This conductor takes the current from a clamped thyristor up to a busbar. 20,000 a year. Datum: top centre of the chip's contact disc; x along the module, z up. Sizes in mm.

- Below: disc 17, bore 3.9. Above: flat insulating pad 21, pressing with 2.7 kN. Both dry.
- Gate cup 3.7 in the bore; its key, 2.9 wide, and lead leave at -30°. A return lead is soldered near -72°.
- Housing guides: 13.3 apart about x 7.5, y 13.6 to 15, up to z 3.7.
- Cover, lowered on afterwards: slot 15.4 wide about x 14.5, y 12.6 to 15, from z 16. Seat and M6 nut top at (14.5, 0, 18.17).
- Busbar underside: z 19.2 to 21.2; screw 5 N m.
- Another live strap, y ±5.5: top at z -2, rising to 2 from x 11.4.

Carries 250 A rms; fault 3.2 kA peak, 10 ms. Gel inside, condensation outside.

The cover must pass over the strap before the busbar end can lie on its nut. So the end stays upright, 15 mm wide for the 15.4 mm slot, and is folded down afterwards. That calls for soft, conductive metal: 2 mm copper, nickel plated against tarnish. A progressive die suits 20,000 a year and makes the first bend. Both bends have a 2 mm inner radius.

The 18 mm foot covers the disc except at its bore and 3.1 mm slot, which fit the gate cup and key. The return lead's hole, 11.6 mm from the centre, clears the pad.

The tongue slants round the other strap, leaving about 2 mm for gel. At its narrowest it has about 22 mm², so 250 A gives 11.4 A/mm².

The bend, 13 mm wide, fits the guides; the riser then steps 7 mm sideways to the slot. The screw hole is oblong, 6.6 x 7.2 mm, to absorb scatter in the fold.

The part in FreeCAD (millimetres):

```python
"""Cathode strap: from the top of the chip's contact disc up to the busbar."""

from math import cos, hypot, radians, sin, sqrt
import FreeCAD as App
import Part
from FreeCAD import Vector

CORNER_R = 0.6
DECK_Z = 29
PLAY = 0.1
BASE_T = 5
TERMINAL_W = 15
TERMINAL_END = 11.5
TERMINAL_R = 1.2
STRAP_T, RISER_W, RISER_Y, BEND_R, NECK_L = 2, 13, 12.7, 2, 0.5
TERMINAL_HOLE = 6.6
TERMINAL_SLOT, K_FACTOR = 7.2, 0.38
STACK_X = 14.5
INSULATOR_T = 0.63
BLOCK_T = 1.2
ANODE_T = 0.6
CHIP_T = 0.4
CATHODE_T = 1
UPPER_R = 9
JOG = 7
LINK_W = 11
CRANK_ANGLE = 50
SOLDER_ANGLE, SOLDER_R, SOLDER_EAR_W, SOLDER_HOLE = -42, 11.6, 5.2, 1.7
GATE_BORE = 3.9
GATE_SLOT = 3.1
GATE_ANGLES = (-30, 25)
FOLD_Y = RISER_Y - BEND_R
FOLD_L = radians(90) * (BEND_R + K_FACTOR * STRAP_T)
BLOCK_Z = BASE_T + INSULATOR_T
LOWER_Z = BLOCK_Z + BLOCK_T
CHIP_Z = LOWER_Z + STRAP_T + ANODE_T
GATE_Z = CHIP_Z + CHIP_T
UPPER_Z = GATE_Z + CATHODE_T
CRANK_R = BEND_R + STRAP_T / 2
CRANK_FLAT = (UPPER_Z - LOWER_Z - 2 * CRANK_R * (1 - cos(radians(CRANK_ANGLE)))) / sin(radians(CRANK_ANGLE))
CRANK_X = CRANK_R * sin(radians(CRANK_ANGLE)) + CRANK_FLAT / 2 * cos(radians(CRANK_ANGLE))
ORIGIN, X_DIR, Z_DIR = Vector(0, 0, 0), Vector(1, 0, 0), Vector(0, 0, 1)


def plate(edges):
    """Sheet of the strap's thickness, lying on XY."""
    return Part.Face(Part.Wire(edges)).extrude(Z_DIR * STRAP_T)


def slot(length, width):
    """Round-ended plate along x, centred on the origin."""
    x, r = (length - width) / 2, width / 2
    return plate([
        Part.LineSegment(Vector(-x, -r, 0), Vector(x, -r, 0)).toShape(),
        Part.Arc(Vector(x, -r, 0), Vector(x + r, 0, 0), Vector(x, r, 0)).toShape(),
        Part.LineSegment(Vector(x, r, 0), Vector(-x, r, 0)).toShape(),
        Part.Arc(Vector(-x, r, 0), Vector(-x - r, 0, 0), Vector(-x, -r, 0)).toShape(),
    ])


def at_corner(solid, *points):
    """The upright edges of a plate at the given corners."""
    middles = [Vector(x, y, STRAP_T / 2) for x, y in points]
    return [e for e in solid.Edges if any((e.CenterOfMass - m).Length < 0.01 for m in middles)]


def elbow(width):
    """A strap's bend: it leaves the origin toward +y and turns up."""
    half = width / 2
    section = Part.makePolygon([
        Vector(-half, 0, 0), Vector(-half, 0, STRAP_T), Vector(half, 0, STRAP_T), Vector(half, 0, 0), Vector(-half, 0, 0),
    ])
    return Part.Face(section).revolve(Vector(0, 0, STRAP_T + BEND_R), X_DIR, 90)


def upper_foot(disc, turn):
    """Lies on a cathode disc. The gate lead leaves by its slot, and the cathode lead is soldered in its ear."""
    ear_l = SOLDER_R + SOLDER_EAR_W / 2
    ear = slot(ear_l, SOLDER_EAR_W).translated(Vector(ear_l / 2, 0, 0))
    foot = disc.fuse(ear.rotated(ORIGIN, Z_DIR, turn + SOLDER_ANGLE)).removeSplitter()
    rim_corners = []
    for e in foot.Edges:
        c = e.CenterOfMass
        if abs(c.z - STRAP_T / 2) < 0.01 and abs(hypot(c.x, c.y) - UPPER_R) < 0.01 and c.y < UPPER_R - 0.01:
            rim_corners.append(e)
    foot = foot.makeFillet(STRAP_T / 2, rim_corners)

    bore = Part.makeCylinder(GATE_BORE / 2, STRAP_T)
    gate = Part.makeBox(UPPER_R + 1, GATE_SLOT, STRAP_T, Vector(0, -GATE_SLOT / 2, 0)).rotated(ORIGIN, Z_DIR, turn)
    angle = radians(turn + SOLDER_ANGLE)
    hole = Part.makeCylinder(SOLDER_HOLE / 2, STRAP_T, Vector(SOLDER_R * cos(angle), SOLDER_R * sin(angle), 0))
    return foot.cut(bore).cut(gate).cut(hole)


def cathode_foot():
    """On the contact disc. Its tongue, out to the riser at +y, keeps clear of the other live strap where that one rises."""
    near, far = STACK_X - JOG - RISER_W / 2, STACK_X - JOG + RISER_W / 2
    corners = [(STACK_X - CRANK_X, (LINK_W + STRAP_T) / 2), (far, UPPER_R), (near, UPPER_R)]
    # The tongue's side leaves the disc where its line crosses the rim
    start = Vector(UPPER_R - NECK_L, -NECK_L, 0)
    side = (Vector(*corners[0], 0) - start).normalize()
    along = start.dot(side)
    rim = start + side * (sqrt(along**2 + UPPER_R**2 - start.dot(start)) - along)
    top = Vector(0, UPPER_R, 0)
    points = [Vector(x, y, 0) for x, y in (*corners[:2], (far, FOLD_Y), (near, FOLD_Y), corners[2])]
    arc = Part.Arc(top, Vector(0, -UPPER_R, 0), rim).toShape()
    disc = plate([arc] + Part.makePolygon([rim] + points + [top]).Edges)
    disc = disc.makeFillet(STRAP_T / 2 - PLAY, at_corner(disc, *corners))
    return upper_foot(disc, GATE_ANGLES[0])


def terminal_pad():
    """A strap's end about its screw, with a neck toward the fold at +y. Its oblong hole takes up the scatter of the fold."""
    half = TERMINAL_W / 2
    pad = Part.makeBox(TERMINAL_W, TERMINAL_END + FOLD_Y - NECK_L, STRAP_T, Vector(-half, -TERMINAL_END, 0))
    pad = pad.makeFillet(TERMINAL_R, at_corner(pad, (-half, -TERMINAL_END), (half, -TERMINAL_END)))
    neck = Part.makeBox(RISER_W, FOLD_Y, STRAP_T, Vector(-RISER_W / 2, 0, 0))
    hole = slot(TERMINAL_SLOT, TERMINAL_HOLE).rotated(ORIGIN, Z_DIR, 90)
    return pad.fuse(neck).removeSplitter().cut(hole)


def riser_flat(foot_z, shift):
    """The upright between a strap's two bends, lying on XY; its top stands shift further along x."""
    high, half = DECK_Z - foot_z - STRAP_T - 2 * BEND_R, RISER_W / 2
    if not shift:
        return Part.makeBox(RISER_W, high, STRAP_T, Vector(-half, 0, 0))
    corners = [(half, NECK_L), (shift + half, high / 2), (shift - half, high - NECK_L), (-half, high / 2)]
    points = [(-half, 0), (half, 0), *corners[:2], (shift + half, high), (shift - half, high), *corners[2:], (-half, 0)]
    flat = plate(Part.makePolygon([Vector(x, y, 0) for x, y in points]).Edges)
    return flat.makeFillet(CORNER_R, at_corner(flat, *corners))


def riser(foot_z, shift, folded):
    """Bend, upright and terminal of a strap, at +y. It is stamped straight, and folded over the cover after fitting."""
    fold_z = DECK_Z - BEND_R - foot_z
    upright = App.Placement(Vector(0, RISER_Y + STRAP_T, 0), App.Rotation(X_DIR, 90)).toMatrix()
    bend = elbow(RISER_W).translated(Vector(0, FOLD_Y, 0))
    standing = [riser_flat(foot_z, shift).translated(Vector(0, STRAP_T + BEND_R, 0))]
    lying = []
    if folded:
        standing.append(elbow(RISER_W).translated(Vector(shift, fold_z, 0)))
        lying.append(terminal_pad().translated(Vector(shift, 0, DECK_Z - foot_z)))
    else:
        standing.append(Part.makeBox(RISER_W, FOLD_L, STRAP_T, Vector(shift - RISER_W / 2, fold_z, 0)))
        pad = terminal_pad().rotated(ORIGIN, Z_DIR, 180)
        standing.append(pad.translated(Vector(shift, fold_z + FOLD_L + FOLD_Y, 0)))
    return bend.multiFuse([s.transformed(upright) for s in standing] + lying).removeSplitter()


folded = True

strap_riser = riser(UPPER_Z, JOG, folded).translated(Vector(STACK_X - JOG, 0, 0))
result = cathode_foot().fuse(strap_riser).removeSplitter()
Part.show(result)
```
